Along the front of a welding machine's table runs a steel tube with an upright face 100 mm high, rounded to 16 mm at its upper and lower edges. Two cable openings of 50 mm in this face, 113 and 1915 mm from the tube's free end and 46 mm above its lower edge, need a removable cover that also takes the knocks and rubbing of sheet metal. The rubber grommets in these openings stand 2.5 mm out of the face. Four blocks are welded to the face at 185, 795, 1400 and 2005 mm from the same end; each is 30 mm long, 12 mm deep and 79 mm high, centred 44 mm above the tube's lower edge, with an M5 thread in its underside 6 mm from the face. A stop-button box ends at 76 mm, and its 6 mm cable must get in behind the cover to the first opening. We need 20 a year.

The cover has to bridge 2 m, stand off the tube far enough for a cable, and come off with a few screws. A channel does all three. This size is not a stock section, but at 20 a year it can be folded from 1.5 mm sheet on a press brake with standard tools. Stainless 304 stays clean where sheets rub paint off.

It is 1989 mm long, so it starts 4 mm beyond the stop box and covers both openings. Its 84 mm height with 1.5 mm walls leaves 81 mm inside. A height of 82 mm would leave 79 mm, which is just the height of the blocks; four welded blocks don't line up that well over 2 m, so it would jam. The lower flange lies against the blocks' undersides, and the 2 mm of play is above them. The 18 mm depth leaves 16.5 mm behind the web, enough for the 6 mm cable and the rims of the grommets. The ends stay open, and the cable enters there.

Four slots in the lower flange, 5.5 mm wide and 9.5 mm long, meet the M5 threads 6 mm from its free edge. Each block may stand 2.25 mm off its place along the tube; round 5.5 mm holes would allow only 0.25 mm, too little for welded blocks. The screws' heads bear on both sides of the slots. The screws go in from below, so no head stands out toward the sheets.

The part in build123d (millimetres):

```python
"""Edge cover, lying on its outer face: X runs toward the tube's free end, Y upward, Z toward the tube. The bends are drawn sharp.

EDGE_X and EDGE_BLOCK_X count from a point 1845 mm from the tube's free end, and grow away from that end.
"""

from build123d import *

EDGE_X = (-1765, 224)
EDGE_H = 84  # leaves 2 above the blocks
EDGE_DEPTH = 18
EDGE_T = 1.5
EDGE_SLOT = 9.5  # the welded blocks may stand a little off their places
EDGE_BLOCK_X = (-1660, -1050, -445, 160)
CLEAR = {3: 3.4, 4: 4.5, 5: 5.5, 6: 6.6, 8: 9, 10: 11, 12: 13.5, 16: 17.5}
UP = (0, 0, 1)
RIGHT = (1, 0, 0)
FRONT = (0, -1, 0)
CUT = Mode.SUBTRACT


def span(ends):
    return ends[1] - ends[0]


def middle(ends):
    return (ends[0] + ends[1]) / 2


def about(width, centre=0):
    return centre - width / 2, centre + width / 2


def at(point, way=UP, x=None):
    """A place whose Z axis points along way."""
    return Location(Plane(origin=point, z_dir=way, x_dir=x))


def outline(*points):
    """A closed outline; a third number rounds that corner."""
    with BuildSketch() as sketch:
        Polygon(*[p[:2] for p in points], align=None)
        for p in points:
            if len(p) == 3:
                fillet(sketch.vertices().sort_by_distance((p[0], p[1], 0))[0], p[2])
    return sketch.sketch


def oblong(xs, ys, r=0):
    return outline(*[(x, y, r) if r else (x, y) for x, y in ((xs[0], ys[0]), (xs[1], ys[0]), (xs[1], ys[1]), (xs[0], ys[1]))])


def block(xs, ys, zs, r=0, mode=Mode.ADD):
    extrude(Plane.XY.offset(zs[0]) * oblong(xs, ys, r), span(zs), mode=mode)


def slots(width, length, points, depth, way=UP):
    """Slots along X into the face that looks along way."""
    with BuildSketch() as sketch:
        SlotOverall(length, width)
    for point in points:
        extrude(at(point, way, RIGHT) * sketch.sketch, -depth, mode=CUT)


with BuildPart() as p:
    block(about(span(EDGE_X)), about(EDGE_H), (0, EDGE_DEPTH))
    block(about(span(EDGE_X)), about(EDGE_H - 2 * EDGE_T), (EDGE_T, EDGE_DEPTH), mode=CUT)
    slots(CLEAR[5], EDGE_SLOT, [(middle(EDGE_X) - x, -EDGE_H / 2, EDGE_DEPTH - 6) for x in EDGE_BLOCK_X], EDGE_T, FRONT)

result = p.part
```
